Cables and air tubes climb beside a column of our box taper, then leave in a 20 mm hose to the moving head. They need an enclosure that carries the hose's end.

Heights are from the top of the machine's base; distances are out from the column's side, which is 120 mm deep and flat but for a 6 mm radius at the corner away from the machine. Tubes enter from below. The enclosure ends level with the column's cap, at 1,020 mm. From 970 mm up, that cap overhangs the column's side by 2.9 mm. A guard frame begins 87 mm out, and is held to the enclosure at heights 136 and 973 mm, by angle stays welded to its back.

The hose's M20 gland sits 44 mm out at height 610, on the face towards the machine's middle. It screws into a steel boss behind the wall.

People lean on the guard, and the hose flexes at every box. It stands indoors. We need 60 a year.

The column already gives one wall, so three are enough. A U of 2 mm S235, laser-cut and bent twice, is welded to the column by its two free edges. That closes the duct and stiffens it against the guard's load.

It reaches the full 87 mm out, so its back lies where the guard frame begins. Across, it is 114 mm, 3 mm inside each edge of the column, which leaves a ledge for the weld on the side nearer the machine. On the other side the column's rounded corner falls 0.1 to 0.8 mm away under the duct's edge, and the weld fills that gap. The bottom stays open for the tubes; a separate 2 mm lid, welded in, closes the top.

Along the top 52 mm, both edges are cut back 3.5 mm to pass the cap's 2.9 mm overhang. A straight edge would hit it.

A single 20.4 mm hole takes the gland's thread. The 2 mm wall is too thin to hold that thread, which is why the boss behind carries it.

CAD program (OpenSCAD, mm):

```openscad
// Far duct. The top of the base is z = 640, the column's side is x = 0, and the machine's middle lies towards -y.

$fn = 96;

BASE_TOP = 640;
COLUMN_D = 120;
COLUMN_TOP = 1658;
DUCT_W = 87;
BRIDGE_H = 50;
BRIDGE_T = 2;
HOSE_PORT = [44, 1250];
DUCT_T = 2;

y = COLUMN_D / 2 - 3;    // outer faces of the duct's sides
eps = 1;

module rounded(size, r) {
    offset(r = r) offset(delta = -r) square(size, center = true);
}

// The section of the folded sheet, open towards the column; its inside radius is one thickness.
module section() {
    intersection() {
        difference() {
            rounded([2 * DUCT_W, 2 * y], 2 * DUCT_T);
            rounded([2 * (DUCT_W - DUCT_T), 2 * (y - DUCT_T)], DUCT_T);
        }
        translate([0, -COLUMN_D]) square([2 * DUCT_W, 2 * COLUMN_D]);
    }
}

difference() {
    translate([0, 0, BASE_TOP])
        linear_extrude(COLUMN_TOP + BRIDGE_T - BASE_TOP) section();

    // Room for the bridge at the top of the column
    translate([-eps, -COLUMN_D, COLUMN_TOP - BRIDGE_H])
        cube([3.5 + eps, 2 * COLUMN_D, BRIDGE_H + BRIDGE_T + eps]);

    // Hose port, in the side towards the machine's middle
    translate([HOSE_PORT[0], 0, HOSE_PORT[1]])
        rotate([90, 0, 0]) cylinder(d = 20.4, h = COLUMN_D);
}
```
